This piece frames the window in the lid of a plasma chamber and seals the lid to the chamber.

- Origin: the chamber's axis, at the lid's underside. Front is -y.
- Below: a flat chamber top, x = ±300, y = -325 to 295, with an O-ring on a 565 circle. Inside it lies a liner flange of 544, which stands 0.1 proud of the chamber top and which the lid has to press down.
- Window: a ceramic disc, 540 x 30, over a clear opening of 500. Its top must be flush with this piece's top, on which a flat metal shield lies. The rods clamp the shield's rim there, metal on metal, for electrical contact.
- Four M8 rods at (±275, ±275) come from above and carry ring and window when the lid is raised.
- A fixed 22 mm guide post at (318, -278) must steer the lid as it comes down.
- Room: neighbours at x = -303 and y = -328, and a column at x = 329 to 479, y = -255 to -105.
- Vacuum, chlorine plasma, 60 °C.
- Yearly need: 360.

Air pushes the closed lid down with 0.101 x π/4 x 565² = 25 kN. The load has to reach the chamber without bending the window's seat, so the seat lies over the liner's flange, which backs it up.

The ring is milled from 6061 plate, 49.9 thick, and hard anodised against the plasma. Its top face is masked and stays bare, because the oxide would insulate the shield. The window sits in a 540.6 recess, 30 deep, which makes it flush. The ledge below is 20.3 wide and 19.9 thick. It holds an O-ring groove on a 520 circle, with about 7 mm of land on both sides.

The outline follows the chamber's top. One ear reaches out to x = 342 for the guide post and stops 3 mm in front of the column. Its 22.5 hole leaves 0.25 mm a side. The M8 holes are blind, 26 deep, and lie in the corners, outside the seal. Ring and window weigh about 48 kg, so each rod carries only some 120 N.

CAD program (build123d, mm):

```python
"""Top ring. Here z counts from the floor: the lid's underside is at z = 1230.1."""

import math
from build123d import *

ADD, CUT = Mode.ADD, Mode.SUBTRACT
UP = (0, 0, 1)
RIGHT = (1, 0, 0)


def facing(out, *points):
    """Places on a face, with z along out; on a wall their y points up."""
    across = RIGHT if out[2] else Vector(UP).cross(Vector(out))
    return [Plane(point, across, out).location for point in points]


def both(half, middle=0):
    return middle - half, middle + half


PLATE_10 = 9.53
GROOVE_W = 6.4
GROOVE_D = 3.8
DECK_TOP = 803
BODY_X, BODY_Y, BODY_Z = both(300), (-325, 295), (DECK_TOP, 1230)
WINDOW_SEAL_D = 520
LINER_NIP = 0.1
RING_Z = (BODY_Z[1] + LINER_NIP, 1280)
WINDOW_SEAT = 540.6
WINDOW_T = 30
OPENING_D = 500
RING_EAR = (342, -258)
HOUSING_TOP = 1520
MATCH_Z = (HOUSING_TOP + PLATE_10, 1762)
TIE_L = 270
TIE_SCREWS = facing(UP, *[(x, y, MATCH_Z[0]) for x in both(275) for y in both(275)])
GUIDE_POST, GUIDE_D = facing(UP, (318, -278, DECK_TOP)), 22


def filleted(points, radii, closed):
    """A wire through the points, with each corner rounded by its radius."""
    points, stops = [Vector(p) for p in points], []
    for k, (p, r) in enumerate(zip(points, radii)):
        if not r or not closed and k in (0, len(points) - 1):
            stops.append([p])
            continue
        a, b = (points[k - 1] - p).normalized(), (points[(k + 1) % len(points)] - p).normalized()
        half = math.acos(a.dot(b)) / 2
        stops.append([p + a * (r / math.tan(half)), p + (a + b).normalized() * (r / math.sin(half) - r), p + b * (r / math.tan(half))])
    edges = []
    for k, stop in enumerate(stops):
        if len(stop) == 3:
            edges.append(Edge.make_three_point_arc(*stop))
        onward = stops[(k + 1) % len(stops)][0]
        if (closed or k + 1 < len(stops)) and (onward - stop[-1]).length > 1e-6:
            edges.append(Edge.make_line(stop[-1], onward))
    return Wire(edges)


def outline(*corners):
    """A sketch with corners (u, v) or (u, v, radius)."""
    if sum(a[0] * b[1] - a[1] * b[0] for a, b in zip(corners, corners[1:] + corners[:1])) < 0:
        corners = corners[::-1]
    return Face(filleted([c[:2] for c in corners], [c[2] if len(c) > 2 else 0 for c in corners], True))


def disc(d, u=0, v=0):
    return Face(Wire.make_circle(d / 2, Plane((u, v, 0))))


def ring(outside, inside):
    return Face(Wire.make_circle(outside / 2), [Wire.make_circle(inside / 2)])


def prism(axis, sketches, span, mode=ADD):
    """Extrudes over a span of the axis. Sketches are in (y, z) for x, (x, z) for y and (x, y) for z."""
    low, high = sorted(span)
    plane = {"x": Plane.YZ.offset(low), "y": Plane.XZ.offset(-high), "z": Plane.XY.offset(low)}[axis]
    faces = [plane * face for sketch in (sketches if isinstance(sketches, list) else [sketches]) for face in sketch.faces()]
    extrude(faces, amount=high - low, dir=plane.z_dir, mode=mode)


def seal_groove(d, face, into=-1):
    prism("z", ring(d + GROOVE_W, d - GROOVE_W), (face, face + into * GROOVE_D), CUT)


def drill(places, d, depth, start=0):
    """Holes under the places, from start to depth."""
    extrude([place * Pos(0, 0, -depth) * disc(d) for place in places], amount=depth - start, mode=CUT)


ledge, (left, right), (front, back) = RING_Z[1] - WINDOW_T, BODY_X, BODY_Y
with BuildPart() as top:
    prism("z", outline(*[(x, y, 10) for x, y in ((left, front), (RING_EAR[0], front), RING_EAR, (right, RING_EAR[1]), (right, back), (left, back))]), RING_Z)
    prism("z", disc(OPENING_D), RING_Z, CUT)
    prism("z", disc(WINDOW_SEAT), (ledge, RING_Z[1]), CUT)
    seal_groove(WINDOW_SEAL_D, ledge)
    drill(TIE_SCREWS, 8, TIE_L + 6)
    drill(GUIDE_POST, GUIDE_D + 0.5, 0, -500)

result = top.part
```
